Each folding arm of a spraying drone is locked by a hooked lever, 8 mm thick, that pulls on this part with 1,400 N; the pull must be adjustable by 0.5 mm either way on the assembly line and then stay put. The part sits across an 8.7 mm slot in the hinge root: measured from the slot's lower face, a 10.5 mm reamed bore opens upward from 8.7 to 15.8 mm, a 6.1 mm hole on the same axis runs down through 6.65 mm of metal, and the hook's jaw takes a 9 mm round. Folding happens daily in dust and spray, and 80,000 are needed a year.

The adjustment becomes an eccentric: a 9 mm barrel set 0.5 mm off the axis of its stem and head. With the throw square to the pull at the start, turning it either way gives the 0.5 mm asked for.

- The barrel sweeps a 10 mm circle, so the whole pin drops in through the 10.5 mm bore. The 10.46 mm head then fits that bore closely and supports the upper end.
- The barrel's shoulder rests on the slot's lower face. A 6 mm stem, threaded M6 for its last 9.5 mm, takes a lock nut below, which holds the setting.
- A slot 1.6 mm wide and 2 mm deep in the head takes a screwdriver.
- In bending, 1,400 × 8.7 / 4 = 3,045 N mm on the barrel gives 43 MPa. Wear under the hook matters more, so it is stainless steel 420, turned from bar, with barrel and slot milled, then hardened to 40 HRC and passivated.

CAD program (FreeCAD, mm):

```python
"""Catch pin. The eccentric's shoulder lies on Z = 0, and its throw toward +X."""

import FreeCAD as App
import Part
from FreeCAD import Vector

LEAD_IN = 0.5
FAR = 1000
CATCH_D = 9
CATCH_THROW = 0.5
CATCH_HEAD = (10.5, 7)
CATCH_STEM = (6, 15)
CATCH_SLOT = (1.6, 2)
CATCH_PLAY = 0.04
LATCH_SLOT = 8.7

top, (wide, deep) = LATCH_SLOT + CATCH_HEAD[1], CATCH_SLOT

stem = Part.makeCylinder(CATCH_STEM[0] / 2, CATCH_STEM[1], Vector(0, 0, -CATCH_STEM[1]))
eccentric = Part.makeCylinder(CATCH_D / 2, LATCH_SLOT, Vector(CATCH_THROW, 0, 0))
head = Part.makeCylinder((CATCH_HEAD[0] - CATCH_PLAY) / 2, CATCH_HEAD[1], Vector(0, 0, LATCH_SLOT))

tip = [e for e in stem.Edges if abs(e.CenterOfMass.z + CATCH_STEM[1]) < 1e-3]
stem = stem.makeChamfer(LEAD_IN, tip)

part = stem.fuse(eccentric).fuse(head).removeSplitter()
slot = Part.makeBox(FAR, wide, deep + 1, Vector(-FAR / 2, -wide / 2, top - deep))
part = part.cut(slot)

result = part
Part.show(result)
```
